The middle one of three concentric drive shafts in a robot's forearm. Datum: its rear end, z = 0.
- On its outside, all for a 30 mm shaft: a gear at z = 0–28, needle rollers running directly on it at 32–48, a lip seal at 758–762, a ball bearing at 1,009–1,025, and a bevel gear at 1,025–1,047, where the shaft ends.
- Both gears take keys 8 mm wide, 5 high and 20 long, sunk 3.1 mm and centred at z = 14 and 1,036.
- A 15 mm shaft turns inside. It runs in needle bearings of 21 mm outside and 16 mm length at each end, with a 21×3 lip seal behind the front one. A rubber-cased bush, made to suit the bore, steadies it at the middle.
- 26 N·m, reversing; 2,220 rpm.
- 200 a year.

Needle rollers run straight on the outside, so the surface must be hard and ground. Hollow ground shafting of 30 mm already has that, and I only saw it to 1,047 mm, bore the ends and mill the keyseats.

A 20 mm bore leaves 2.5 mm round the inner shaft, room for the steadying bush. Torsion is 26,000 × 15 / 63,800 = 6 MPa. Between its bearings, 0.98 m apart, the bare tube would whirl near 4,500 rpm. The inner shaft rides on it through the bush and adds 1.4 kg a metre to the tube's 3.1, which brings this down to about 3,900 rpm, still 1.75 times its speed.

Both ends are bored to 21 mm for the needle bearings: 16 mm deep at the rear and 19 mm at the front, where the seal goes in first. The bore is then only 0.5 mm deeper than the tube's own, so little wall is lost. The weak place is under the keyseats, where 1.4 mm remains over the bearing bores.

CAD program (CadQuery, mm):

```python
"""Bend tube."""

import cadquery as cq

FOREARM_LENGTH = 1195                  # axis 3 to the wrist centre
SHAFT_EDGE = 0.4                       # chamfer on the ends of ground shafting
KEY_L, KEY_SIZE = 20, (8, 5, 3.1)      # DIN 6885-3, for a shaft of 30: width, height, sunk
LARGE_MITRE_FRONT = 40
PAIR_WIDTH = 16
PAIR_HUB = 12
WRIST_DRIVE = 108                      # x of its gears
SHAFT = (30, 20, FOREARM_LENGTH - LARGE_MITRE_FRONT)
NEEDLE = (15, 21, 16)                  # drawn cup needle bearings in the tube's ends
SHAFT_SEAL = (15, 21, 3)
WHEEL_LENGTH = PAIR_WIDTH + PAIR_HUB

d, bore, end = SHAFT
shaft_length = end - WRIST_DRIVE
shaft_keys = WHEEL_LENGTH / 2, shaft_length - 11

# The bend tube's seal lies behind its front needle bearing.
seal_seat = shaft_length - SHAFT_SEAL[2] - NEEDLE[2]

# The ground bores in the ends of a tube: diameter, from, to.
end_seats = [(NEEDLE[1], 0, NEEDLE[2]), (SHAFT_SEAL[1], seal_seat, shaft_length)]


def keyseats(d, spots):
    """The keyseats on +x of a shaft on z."""
    width, _, sunk = KEY_SIZE
    floor = cq.Plane(origin=(d / 2 - sunk, 0, 0), xDir=(0, 0, 1), normal=(1, 0, 0))
    return (
        cq.Workplane(floor)
        .pushPoints([(z, 0) for z in spots])
        .slot2D(KEY_L, width)
        .extrude(sunk + 0.5)
    )


shaft = (
    cq.Workplane("XY")
    .circle(d / 2)
    .extrude(shaft_length)
    .edges("%CIRCLE")
    .chamfer(SHAFT_EDGE)
    .cut(cq.Workplane("XY").circle(bore / 2).extrude(shaft_length))
)
for seat_d, low, high in end_seats:
    shaft = shaft.cut(cq.Workplane("XY").workplane(offset=low).circle(seat_d / 2).extrude(high - low))
shaft = shaft.cut(keyseats(d, shaft_keys))

result = shaft
```
